Design the left wall of a light-tight steel cabinet for photographing gels. Measure x inward from its outer face, y forward from its rear face, z up from its bottom edge.

- The cabinet is 380 mm deep; the roof's folded edge is welded on at z = 619.
- Floor, ceiling and a bulkhead are welded to its inner face.
- The back panel is spot-welded to it from behind, up to z = 437.5.
- Above z = 456 an inlet plate lies in the plane of the rear face, from x = 12 inward.
- A front panel is nutted on from inside. Its M4 studs sit at x = 12, z = 90, 240, 390 and 580.
- A lamp board is carried at y = 90, 190 and 290, z = 330, its back 6 mm from the outer face, on M3 screws.
- Roof and optics press down with about 50 N.
- Wiped with water and ethanol. Yearly need: 300.

The wall is one channel of 1.5 mm DC01, laser-cut and folded, 380 x 619 mm, with a 20 mm lip at front and rear. The lips stiffen the tall free edges, so 50 N from above needs nothing thicker. They also give the back panel a lap wide enough for spot welds, and the front panel a face to be nutted to. Bare DC01 would rust under wet wiping, so the welded cabinet is powder-coated black.

Above z = 456 the rear lip is cut back to 10 mm. At full width it would run into the inlet plate; now it stays 2 mm clear.

The front lip has four 6 mm holes for the 4 mm studs. That gives 1 mm of play every way, because the studs' pitch has to match across a bend and several welds. Three 4.2 mm holes take pressed-in standoffs for the lamp board. The standoffs fill their holes and the board's screws close their bores, so no light gets in and no screw head shows outside.

CAD program (build123d, mm):

```python
"""Left side.

The origin is the middle of the outer face; X runs forward, Y up and Z inward.
So the brief's x is Z, its y is X + 190 and its z is Y + 309.5.
The constants and places below are the whole cabinet's: x from its middle, y from its rear face,
z from 10 mm below this wall's bottom edge.
"""

from build123d import *

WIDTH, HEIGHT, FOOT = 400, 635, 10
DEPTH = 380
SHEET, THIN, THICK = 1.5, 1, 2  # every bend has an inside radius of one thickness
FIT, COAT = 0.4, 0.1  # play a side where one folded pan goes over another, and the room that powder takes on a face
TOP, MID, SIDE_X = FOOT + HEIGHT, DEPTH / 2, WIDTH / 2
LENS_Y = MID
ROOF_LIP = 16
LIP = 20
BAY_LIP = 10
CEILING_Z = 466
HATCH, HATCH_Y, HATCH_LAP = (276, 262), 222, 17
STUD_HOLE = 6
SEAM_Z = 448
PORT_X = 176
PORT_Z = 568
PORT_SCREWS = 109
SERVICE_LABEL_Z = 565
DOOR_W = WIDTH
DOOR_T = 20
FACE_Y, DOOR_GAP = DEPTH + THICK, 4.5
LINER_Y = FACE_Y + DOOR_GAP
HINGE_Z = (70, 238, 406)
HINGE_SCREWS = 25
LEAF_T = 4
HINGE_X, HINGE_Y = SIDE_X + LEAF_T, FACE_Y + DOOR_GAP / 2
SWITCH_X = -170
SWITCH_Z = 478
PIN_HOLE = 4.5
TABLE_W, TABLE_D, TABLE_H, TABLE_Z = 320, 280, 104, 42
PAN_Z = TABLE_Z + 58
PAN_H = 30
PAN_STANDOFF = 4
TUBES = 6
TUBE_PITCH = 36
RIDGE_TAB_X = 80
BALLAST = (110, 30, 22)
THERMOSTAT_SCREWS = 24
TABLE_INLET_X = -100
CLIP_X, CLIP_Z, CLIP_SLANT = 0, TABLE_Z + 38, 30
SLIDE_T = 12.7
SLIDE_Z = TABLE_Z + 20
RAIL_X = TABLE_W / 2 + SLIDE_T + SHEET
PLATE_T = 16
HEAD_COUNTERBORE = (9, 5.4)
HEAD_Z = TOP + PLATE_T
PCB_T = 1.6
BOARD_STANDOFF = 16
BOARD_Y = 2
BOARD_Z = 474
BOARD_HOLES = [(8, 5), (50, 5), (8, 54), (8, 124), (50, 124), (50, 80)]
BAR_Z = 340
BAR_STANDOFF = 6
BAR_HOLES = (-100, 0, 100)
UP, DOWN, RIGHT, LEFT, FRONT, REAR = (0, 0, 1), (0, 0, -1), (1, 0, 0), (-1, 0, 0), (0, 1, 0), (0, -1, 0)
ON = (Align.CENTER, Align.CENTER, Align.MIN)
ONWARD = (Align.CENTER, Align.MIN, Align.MIN)
BOTH = (1, -1)
CUT = Mode.SUBTRACT


def at(x, y, z, normal=UP, along=None):
    """A place whose z axis is normal and whose x axis is along."""
    return Plane((x, y, z), x_dir=along or (FRONT if normal[0] else RIGHT), z_dir=normal).location


def behind(seats, grip):
    """The far side of a joint, where its nut sits."""
    return [seat * Pos(0, 0, -grip) * Rot(180, 0, 0) for seat in seats]


RIGHT_SIDE, LEFT_SIDE = (at(s * SIDE_X, MID, (FOOT + TOP - ROOF_LIP) / 2, (-s, 0, 0)) for s in BOTH)
COVER = at(0, HATCH_Y, CEILING_Z - SHEET, DOWN)
GLASS_Z = TABLE_Z + TABLE_H
SLIDES = [at(s * TABLE_W / 2, MID, SLIDE_Z, (s, 0, 0)) for s in BOTH]
TUBE_Y = [LENS_Y + (i - (TUBES - 1) / 2) * TUBE_PITCH for i in range(TUBES)]
RIDGES = [at(0, y + TUBE_PITCH / 2, PAN_Z + THIN) for y in TUBE_Y[:-1]]
BALLASTS = [at(0, y + TUBE_PITCH / 2, PAN_Z, DOWN, LEFT) for y in TUBE_Y[::2]]
TABLE_REAR = LENS_Y - TABLE_D / 2
THERMOSTAT = at(0, LENS_Y + TUBE_PITCH, PAN_Z, DOWN)
CORD_CLIP = at(CLIP_X, TABLE_REAR, CLIP_Z, REAR) * Rot(0, 0, CLIP_SLANT)
CONTROL = at(SIDE_X - BOARD_STANDOFF, BOARD_Y, BOARD_Z, LEFT)
BARS = [at(s * (SIDE_X - BAR_STANDOFF), LENS_Y, BAR_Z, (-s, 0, 0), (0, 0, s)) for s in BOTH]
ROOF_SEATS = [at(x, -SHEET, TOP - 9.5, REAR) for x in (-165, 0)]
CEILING_SEATS = [at(s * 121, -SHEET, SEAM_Z + 6.5, REAR) for s in BOTH]
INLET_SEATS = [at(-135, -SHEET, 560, REAR)]
PORT_SEATS = [at(PORT_X, -SHEET, PORT_Z + s * PORT_SCREWS / 2, REAR) for s in BOTH]
FOOT_SEATS = [at(s * (SIDE_X - 13), y, FOOT - 4, DOWN) for s in BOTH for y in (25, DEPTH - 20)]
RAIL_STUDS = [at(s * (RAIL_X - 24), y, FOOT) for s in BOTH for y in (30, DEPTH - 30)]
COVER_SEATS = [COVER * seat * Pos(0, 0, THIN) for seat in GridLocations(HATCH[0] + HATCH_LAP, HATCH[1] / 2 - 6, 2, 3)]
OUTER_SEATS = [slide * Pos(x, 0, SLIDE_T - 1.5) * Rot(180, 0, 0) for slide in SLIDES for x in (-155, 155)]
INNER_SEATS = [slide * Pos(x, 0, 1.5) for slide in SLIDES for x in (-100, 100)]
PAN_SEATS = [at(s * TABLE_W / 2, LENS_Y + k * 2 * TUBE_PITCH, PAN_Z + PAN_H / 2, (s, 0, 0)) for s in BOTH for k in BOTH]
FRAME_SEATS = [at(s * (TABLE_W / 2 + FIT + THIN), LENS_Y + k * 50, GLASS_Z - 10, (s, 0, 0)) for s in BOTH for k in BOTH]
RIDGE_SEATS = [ridge * Pos(s * RIDGE_TAB_X, s * TUBE_PITCH / 2, THIN) for ridge in RIDGES for s in BOTH]
BALLAST_SEATS = [ballast * Pos(s * (BALLAST[0] / 2 + 5), 0, 2) for ballast in BALLASTS for s in BOTH]
THERMOSTAT_SEATS, CLIP_SEATS = [THERMOSTAT * Pos(s * THERMOSTAT_SCREWS / 2, 0, THIN) for s in BOTH], [CORD_CLIP * Pos(0, 0, SHEET)]
JAMB_SEATS, LEAF_SEATS = ([at(HINGE_X, HINGE_Y + way * HINGE_SCREWS / 2, z + s * HINGE_SCREWS / 2, RIGHT) for z in HINGE_Z for s in BOTH]
                          for way in (-1, 1))
LINER_SEATS = [at(-DOOR_W / 2, LINER_Y + DOOR_T / 2, z, LEFT) for z in HINGE_Z]
HEAD_SEATS = [at(x, y, HEAD_Z - HEAD_COUNTERBORE[1]) for x, y in ((-108, 102), (-108, 220), (48, 170), (48, 220))]
BOARD_SEATS = [CONTROL * Pos(u, -v, PCB_T) for u, v in BOARD_HOLES]
BAR_SEATS = [bar * Pos(0, y, PCB_T) for bar in BARS for y in BAR_HOLES]
JAMB_STUDS = [at(s * (SIDE_X - 12), FACE_Y, z, REAR) for s in BOTH for z in (100, 250, 400, 590)]
ARCH_STUDS, LINTEL_STUDS, SILL_STUDS = ([at(s * x, FACE_Y, z, REAR) for s in BOTH] for x, z in ((70, TOP - 9.5), (90, CEILING_Z - 14), (90, FOOT + 14)))
FRONT_STUDS = JAMB_STUDS + ARCH_STUDS + LINTEL_STUDS + SILL_STUDS
BONDS = {**{f"to {name}": (at(x, y, CEILING_Z - SHEET), SHEET)
            for name, x, y in (("inlet", -105, 30), ("table", 50, 30), ("panel", -40, 30), ("front", 170, 310))},
         "to door": (at(SIDE_X, 335, 390, LEFT), SHEET), "door": (at(150, LINER_Y + SHEET, 280, REAR, UP), SHEET),
         "panel": (at(0, -SHEET, SERVICE_LABEL_Z, FRONT, LEFT), SHEET), "front": (at(50, FACE_Y, 490, REAR), THICK),
         "table": (at(TABLE_INLET_X - 25, LENS_Y - 2 * TUBE_PITCH + 22, TABLE_Z), SHEET), "pan": (at(-110, LENS_Y - TUBE_PITCH, PAN_Z + THIN, DOWN), THIN)}
EARTH_STUDS = {name: stud for name, (stud, t) in BONDS.items()}
CEILING_BONDS = list(BONDS)[:4]
CLINCH_HOLE = {"Clinch nut M4": 5.4, "Clinch nut M3": 4.2, "Stud": 4, "Earth stud": 4, "Board standoff": 4.2, "Bar standoff": 4.2,
               "Pan standoff": 7.1, "Door pin": PIN_HOLE}
BAR_FEET = [seat * Pos(0, 0, -PCB_T - BAR_STANDOFF) for seat in BAR_SEATS]
PRESSED = {
    "Right side-1": {"Earth stud": [EARTH_STUDS["to door"]], "Bar standoff": BAR_FEET[:3],
                     "Board standoff": [seat * Pos(0, 0, -PCB_T - BOARD_STANDOFF) for seat in BOARD_SEATS]},
    "Left side-1": {"Bar standoff": BAR_FEET[3:]},
    "Floor-1": {"Clinch nut M4": behind(FOOT_SEATS, 4 + SHEET), "Stud": RAIL_STUDS},
    "Roof-1": {"Clinch nut M4": behind(ROOF_SEATS, 2 * SHEET) + behind(HEAD_SEATS, PLATE_T - HEAD_COUNTERBORE[1] + SHEET)},
    "Service panel-1": {"Earth stud": [EARTH_STUDS["panel"]]},
    "Ceiling-1": {"Clinch nut M4": behind(CEILING_SEATS, 2 * SHEET) + behind(COVER_SEATS, THIN + SHEET),
                  "Earth stud": [EARTH_STUDS[name] for name in CEILING_BONDS]},
    "Inlet plate-1": {"Clinch nut M4": behind(INLET_SEATS, 2 * SHEET)},
    "Connector plate-1": {"Clinch nut M3": behind(PORT_SEATS, 2 * SHEET)},
    "Front panel-1": {"Stud": FRONT_STUDS, "Earth stud": [EARTH_STUDS["front"]]},
    "Door liner-1": {"Clinch nut M4": behind(LEAF_SEATS, LEAF_T + THIN + FIT + SHEET) + behind(LINER_SEATS, THIN + FIT + SHEET),
                     "Earth stud": [EARTH_STUDS["door"]], "Door pin": [at(SWITCH_X, LINER_Y + SHEET, SWITCH_Z, REAR)]},
    "Slide bracket-1": {"Clinch nut M4": behind(OUTER_SEATS[:2], 1.5 + SHEET)},
    "Slide bracket-2": {"Clinch nut M4": behind(OUTER_SEATS[2:], 1.5 + SHEET)},
    "Table housing-1": {"Clinch nut M4": behind(INNER_SEATS, 1.5 + SHEET) + behind(FRAME_SEATS, THIN + FIT + SHEET) + behind(CLIP_SEATS, 2 * SHEET),
                        "Earth stud": [EARTH_STUDS["table"]]},
    "Lamp pan-1": {"Pan standoff": [seat * Pos(0, 0, -SHEET - COAT - PAN_STANDOFF) for seat in PAN_SEATS], "Earth stud": [EARTH_STUDS["pan"]],
                   "Clinch nut M3": behind(RIDGE_SEATS + THERMOSTAT_SEATS, 2 * THIN) + behind(BALLAST_SEATS, 2 + THIN)}}


def holes(home, places, d, reach=6):
    """Round holes through the piece that stands at home."""
    with Locations(*[home.inverse() * place for place in places]):
        Cylinder(d / 2, 2 * reach, mode=CUT)


def cutouts(home, places, w, h):
    with Locations(*[home.inverse() * place for place in places]):
        Box(w, h, 8, mode=CUT)


def clinch_holes(home, sheet):
    for fastener, places in PRESSED[sheet].items():
        holes(home, places, CLINCH_HOLE[fastener], 2)


def bend(length, t, angle=90):
    """The curved metal of a bend that starts on the x axis and runs toward +y."""
    with BuildPart() as curve:
        with BuildSketch(Plane.XZ):
            Rectangle(length, t, align=(Align.CENTER, Align.MIN))
        revolve(axis=Axis((0, 0, 2 * t), RIGHT), revolution_arc=angle)
    return curve.part


def past_bend(t, angle=90):
    return Pos(0, 0, 2 * t) * Rot(angle, 0, 0) * Pos(0, 0, -2 * t)


def tray(w, d, t, **flanges):
    """A sheet of w x d outside, with flanges (height, length) folded up at its edges N, S, E and W."""
    lost = {side: 2 * t * (side in flanges) for side in "NSEW"}
    flat_w, flat_d = w - lost["E"] - lost["W"], d - lost["N"] - lost["S"]
    with BuildPart() as sheet:
        with Locations(((lost["W"] - lost["E"]) / 2, (lost["S"] - lost["N"]) / 2)):
            Box(flat_w, flat_d, t, align=ON)
        for side, (height, length) in flanges.items():
            reach, span = (d, flat_w) if side in "NS" else (w, flat_d)
            edge = Rot(0, 0, 90 * "NWSE".index(side)) * Pos(0, reach / 2 - 2 * t)
            add(edge * bend(min(length, span), t))
            with Locations(edge * past_bend(t)):
                Box(length, height - 2 * t, t, align=ONWARD)
    return sheet.part


home = LEFT_SIDE
studs = JAMB_STUDS[4:]
name = "Left side-1"

height = HEIGHT - ROOF_LIP
with BuildPart() as side:
    add(tray(DEPTH, height, SHEET, E=(LIP, height), W=(LIP, height)))
    cutouts(home, [at(0, 0, (CEILING_Z + TOP) / 2, REAR)], WIDTH - 2 * BAY_LIP, TOP - CEILING_Z)
    holes(home, studs, STUD_HOLE)
    clinch_holes(home, name)

result = side.part
```
